The rear of an underwater fish cage is closed by a door that swings up about a hinge line 650 mm above the ground. With x from the centre and z from the ground, the opening lies between side walls at x = ±510, and the door covers the floor's edge from z = 80 to just under the roof's top at 635. Hinge lugs are held by M8 bolts at x = ±305, z = 570 and 605; gas spring brackets by M6 at x = ±444.5, z = 485 and 515; a handle by M6 at x = 439, z = 224 and 404. Two jet units hang on 6 mm U-bolts, with legs at x = ±230 and ±296, z = 314. Four hooks, at x = ±22 and ±400, hold the lowest 22 mm of the outer face against 490 N from a full catch on deck. Water must pass but 60 mm fish must not. Volume: 12 a year.

A person lifts this door and it lives under water, so it is HDPE, which is light and can't rust, milled from 20 mm sheet. It is 1,014 × 552 mm, which leaves 3 mm at each side wall and at the roof's top.

Staggered 35 mm holes let the water through and hold back the fish. The fullest row has 17 holes and leaves 419 mm of the width. Taking the hooks' 490 N at half the 560 mm span gives 137 N m, and 137,000 / (419 × 20² / 6) = 4.9 MPa, about a fifth of HDPE's yield.

Holes are left out around the lugs, spring brackets, handle and U-bolts, so that their washers bear on whole material. The lug bolts go into pressed-in tee nuts in 10 mm holes; the other fixings pass through 6.6 mm holes. The lower edge stays plain for the hooks, and the corners are rounded to 10 mm.

CAD program (CadQuery, mm):

```python
"""Door, drawn flat: x is the brief's x, y is the height above the ground, and z runs inward from the outer face."""

import math
import cadquery as cq

SIDES = (-1, 1)
CLEAR = {3: 3.4, 4: 4.5, 6: 6.6, 8: 9, 10: 11, 12: 13.5, 16: 17.5}
TEE_NUT = {6: (8, 11, 18, 1.5), 8: (10, 12, 22, 1.5), 10: (12, 13, 25, 2)}  # its hole, the barrel's length, the flange and its thickness
CAGE_W = 1080
SIDE_T = 30
WALL_T = 20
INNER = CAGE_W / 2 - SIDE_T
FLOOR_Z, ROOF_Z = 80, 635  # underside of the floor, top of the roof
DECK_END = 1200
FRONT_HOLE, FRONT_PITCH, FRONT_ROW, FRONT_TOP = 35, 58.5, 45, 539
DOOR_W, DOOR_TOP = 2 * INNER - 6, ROOF_Z - 3
DOOR_Y = DECK_END + WALL_T
HINGE_X = 330
HINGE_T = 24
HINGE_PLAY = 1
HINGE_OUT = 20
HINGE_AT = (DOOR_Y + HINGE_OUT, ROOF_Z + 15)
LUG_SCREWS = (-45, -80)
HANDLE_AT = (7.5 * FRONT_PITCH, 314)
HANDLE_L = 180
STRUT_X = 480
STRUT_DOOR_Z = 500
STRUT_SCREWS = (15, 30)
STRUT_EYE = 10
WAIST_D = 60
EDUCTOR_XS = (4.5 * FRONT_PITCH, 7.5 * FRONT_PITCH)
STERN_X = EDUCTOR_XS[0]  # the door's two jet units, to the left and right of its centre
U_BOLT_Z = FRONT_TOP - 5 * FRONT_ROW
U_BOLT_R = WAIST_D / 2 + 3


def staggered(count, pitch, top, rows, step):
    """Rows of count and count - 1 holes about x = 0."""
    return [((k - (count - 1 - row % 2) / 2) * pitch, top - row * step) for row in range(rows) for k in range(count - row % 2)]


def clear_of(holes, others, room):
    return [h for h in holes if all(math.dist(h, o) > room for o in others)]


def nut_holes(nuts):
    """The holes, by diameter, for tee nuts that are listed by thread."""
    return {TEE_NUT[m][0]: points for m, points in nuts.items()}


STERN_HOLES = [(s * STERN_X + leg * U_BOLT_R, U_BOLT_Z) for s in SIDES for leg in SIDES]
HANDLE_HOLES = [(HANDLE_AT[0], HANDLE_AT[1] + s * HANDLE_L / 2) for s in SIDES]
LUG_X = HINGE_X - HINGE_T - HINGE_PLAY
LUG_HOLES = [(s * LUG_X, HINGE_AT[1] + z) for s in SIDES for z in LUG_SCREWS]
STRUT_FACE = STRUT_X - STRUT_EYE / 2 - 0.5
STRUT_DOOR_HOLES = [(s * (STRUT_FACE - STRUT_SCREWS[1]), STRUT_DOOR_Z + k * STRUT_SCREWS[0]) for s in SIDES for k in SIDES]
DOOR_HOLES = clear_of(clear_of(staggered(17, FRONT_PITCH, FRONT_TOP, 9, FRONT_ROW), STERN_HOLES + HANDLE_HOLES, 33), LUG_HOLES + STRUT_DOOR_HOLES, 50)
DOOR_NUTS = {8: LUG_HOLES}
DOOR_DRILLED = {CLEAR[6]: STRUT_DOOR_HOLES + STERN_HOLES + HANDLE_HOLES, **nut_holes(DOOR_NUTS)}


door = (
    cq.Workplane("XY")
    .center(0, (FLOOR_Z + DOOR_TOP) / 2)
    .rect(DOOR_W, DOOR_TOP - FLOOR_Z)
    .extrude(WALL_T)
    .edges("|Z")
    .fillet(10)
)
for d, holes in ((FRONT_HOLE, DOOR_HOLES), *DOOR_DRILLED.items()):
    door = door.faces(">Z").workplane(origin=(0, 0, 0)).pushPoints(holes).hole(d)

result = door
```
